Bearing for the outer end of a thumbstick's guide, 20 a year.
- Shaft: hardened steel, Ø1.47 mm, swinging ±18°. Play about 0.03 mm, as any more is felt at the thumb. The shaft is glued into a plastic hub and may lean by up to 0.5°.
- Seat: Ø3.00 × 2.5 mm deep, reamed in a plastic mount. The bearing goes in from the guide's side. Beyond the seat the mount leaves the shaft free.
- A gear's boss, Ø3, turns with the shaft; its end is 0.8 mm from the mount's face and must not rub.
- The mount, with the bearing in it, is slid over the shaft from its free end.
- Load: up to about 20 N across the shaft; no thrust. No maintenance.

A slow swing under a small load, on a hardened shaft, needs no more than a plain bronze bush with a trace of grease, put in the bore once the bush's glue has set. Dry, the bronze would wear and the play would grow. Outside and bore are turned in one chucking, and the bore is then reamed.

The outside is Ø2.96, which leaves 0.04 mm for glue, with a chamfer on the end that enters the seat. The length is 3 mm: 2.5 mm in the seat and 0.5 mm standing out, 0.3 mm short of the gear's boss.

The bore is 1.50 mm, but only over a 1.8 mm land; the rest is opened to 1.7 mm. With 0.03 mm of play, a full 3 mm land would let the shaft lean by barely 0.6°. The short one, of which the countersink leaves 1.65 mm, allows 1.04°, so about 0.5° remains for the bush's own tilt in its glue. The glue's gap alone would let it tilt by about 1°, so the bush is held square against the seat's floor until the glue sets. The pressure on the land is about 20 / (1.47 × 1.65) = 8 MPa. A small countersink at the guide's end leads the shaft in.

The part in OpenSCAD (millimetres):

```openscad
// Shaft holder. Plain bush; it takes no thrust.

$fn = 96;

SHAFT_HOLE = 1.5;
BUSH_D = 3;
BUSH_LENGTH = 3;
BUSH_LAND = 1.8;  // the short land lets the shaft lean by a degree
BUSH_RELIEF = 1.7;
GLUE_GAP = 0.04;
LEAD_IN = 0.3;
eps = 0.01;

module body() {
    r = (BUSH_D - GLUE_GAP) / 2;
    hull() {
        cylinder(r = r, h = BUSH_LENGTH - LEAD_IN);
        cylinder(r = r - LEAD_IN, h = BUSH_LENGTH);
    }
}

module countersink() {
    translate([0, 0, -eps])
        cylinder(r1 = SHAFT_HOLE / 2 + LEAD_IN / 2 + eps,
                 r2 = SHAFT_HOLE / 2,
                 h = LEAD_IN / 2 + eps);
}

module bush() {
    difference() {
        body();
        translate([0, 0, -eps])
            cylinder(d = SHAFT_HOLE, h = BUSH_LENGTH + 2 * eps);
        countersink();
        translate([0, 0, BUSH_LAND])
            cylinder(d = BUSH_RELIEF, h = BUSH_LENGTH - BUSH_LAND + eps);
    }
}

bush();
```
